- Keeps water out of a mower's sealed housing where the keypad's cable passes through the roof.
- The cable's opening is 24 × 14 mm with 2 mm corners, in a flat moulded floor. Datum: the middle of that opening.
- The keypad's circuit board lies parallel to the floor, 2.5 mm above it, held by four screws some way off. It must not be bent.
- A support ring for the board begins 17 mm behind the datum.
- Rain can collect on the floor around the opening and drains off sideways.
- The part must stay in place while the board is lowered on it.
- One per mower, 60,000 a year.

Board and moulded floor are not perfectly flat, and the board must not bend, so the seal has to be soft. Closed-cell foam, 3.5 mm thick, is squeezed to the 2.5 mm gap. That is 29%, enough to follow both faces at little force.

It is a flat frame, cut from sheet with a steel-rule die, which costs far less than a mould. The inside is 25 × 15 mm, 0.5 mm clear of the opening on every side, so foam doesn't hang into the cable's way. The frame is 4 mm wide, a little more than its height, so it doesn't roll over as the board comes down. Outside it measures 33 × 23 mm and ends 5.5 mm short of the board's support ring. An adhesive face holds it on the floor during assembly.

CAD program (CadQuery, mm):

```python
"""Keypad seal, before it is squeezed.

x points to the mower's left, y to its rear, z up from the moulded floor; the middle of the cable's opening is at (0, 77, 0).
"""

import cadquery as cq

KEYPAD_WAY = (24, 14, 2)  # length, width, corner radius


def block(plan, inset, thick):
    """A rounded block on the floor, its sides moved inward from the plan by inset."""
    length, width, r = plan
    return (
        cq.Workplane("XY", origin=(0, 77, 0))
        .rect(length - 2 * inset, width - 2 * inset)
        .extrude(thick)
        .edges("|Z")
        .fillet(r - inset)
    )


plan = KEYPAD_WAY
outside = -4.5
inside = -0.5
thick = 3.5

seal = block(plan, outside, thick).cut(block(plan, inside, thick))

result = seal
```
